This worm drives four swinging track arms and a turret on a mobile robot: five in each robot, 50 a year.

Measured along its axis from the middle of the thread:
- Wheel: bought, aluminium bronze, 40 teeth, module 2, throated for a single-start right-hand worm of 24 mm pitch diameter; centre distance 52 mm.
- Bearings: angular contact, 15 mm bore, inner faces at ±39 mm. They are 9 mm wide in the arms and 7 mm in the turret.
- Gearmotor shaft: 8 mm, with a 2 × 2 mm key. It comes in from the minus end; its tip stands at −33 mm and the key lies from −46 to −34 mm.

The wheel slips at 110 Nm, which puts 2.7 kN of thrust on the worm. It turns at up to 225 rpm in grease. The drive should resist being pushed back by its load.

Wheel and bearings settle the thread and the journals. What remains is the steel, the way in for the motor and the run-outs.

A bronze wheel wants a hard, smooth partner, so I turn the worm from 42CrMo4, harden the thread and grind the journals afterwards. One start on 24 mm gives a lead angle of 4.8 degrees, which resists back-driving. The thread is 36 mm long, nearly six pitches.

Beside it the shaft drops to 18.7 mm, just under the 19 mm root, so the thread runs out freely. The same step forms the bearing shoulder: 2.7 kN on some 80 mm² is 34 MPa.

The motor's shaft fits an 8 mm bore, 15 mm deep. A broach has to pass right through to cut the keyway, so behind that the bore widens to 10.5 mm and runs out at the far end. That still leaves 2.2 mm of wall under the journal.

The model, in CadQuery:

```python
"""Worm."""

from math import asin, cos, pi, radians, tan
import cadquery as cq

TIGHT = 0.01  # interference of a ring, N7 in its housing and m5 on its shaft
WORM = dict(m=2, d=24, journal=15 + TIGHT, shoulder=39, end=48, thread=36, bore=8)
WORM_KEYWAY, BROACH_ROOM = 15, 2.5  # behind its keyway a worm's bore is this much wider
KEYS = {8: (2, 2, 1.2, 1)}


def keyway(point, d, depth):
    """A broached keyway toward +x in a bore of d."""
    width, _, _, rise = KEYS[d]
    return cq.Workplane("XY", origin=point).box(d / 2 + rise, width, depth, centered=(False, True, False))


def lead_angle(worm):
    return asin(worm["m"] / worm["d"])


def lead(worm):
    return pi * worm["m"] / cos(lead_angle(worm))


def worm_blank(worm, lead_in=0.3):
    """Along z about the thread's middle; the motor's shaft goes in at -z."""
    m, d, end, shoulder = worm["m"], worm["d"], worm["end"], worm["shoulder"]
    neck = (d - 2.5 * m - 0.3) / 2
    journal, tip, thread = worm["journal"] / 2, d / 2 + m, worm["thread"] / 2
    bore = worm["bore"] / 2
    wide_bore = bore + BROACH_ROOM / 2
    c, step = lead_in, WORM_KEYWAY - end
    points = [
        (bore + c, -end),
        (journal - c, -end),
        (journal, -end + c),
        (journal, -shoulder),
        (neck - c, -shoulder),
        (neck, -shoulder + c),
        (neck, -thread),
        (tip - c, -thread),
        (tip, -thread + c),
        (tip, thread - c),
        (tip - c, thread),
        (neck, thread),
        (neck, shoulder - c),
        (neck - c, shoulder),
        (journal, shoulder),
        (journal, end - c),
        (journal - c, end),
        (wide_bore + c, end),
        (wide_bore, end - c),
        (wide_bore, step),
        (bore, step - (wide_bore - bore) / tan(radians(70))),  # drill point
        (bore, -end + c),
    ]
    return cq.Workplane("XZ").polyline(points).close().revolve(360, (0, 0, 0), (0, 1, 0))


def worm_gap(worm):
    """Half the width of the thread's gap at its root, and the root's radius."""
    return lead(worm) / 4 - 1.25 * worm["m"] * tan(radians(20)), worm["d"] / 2 - 1.25 * worm["m"]


worm = WORM

(half, root), step, depth = worm_gap(worm), lead(worm), 2.35 * worm["m"]
wide = half + depth * tan(radians(20))
turn = (
    cq.Workplane("XZ")
    .polyline([(root, -half), (root + depth, -wide), (root + depth, wide), (root, half)])
    .close()
    .sweep(cq.Workplane(obj=cq.Wire.makeHelix(step, step, root)), isFrenet=True)
)
reach = int(worm["thread"] / 2 / step) + 2

part = worm_blank(worm)
for k in range(-reach, reach):
    part = part.cut(turn.translate((0, 0, (k - 0.5) * step)), clean=False)
part = part.cut(keyway((0, 0, -worm["end"]), worm["bore"], WORM_KEYWAY + 1))

result = part
```
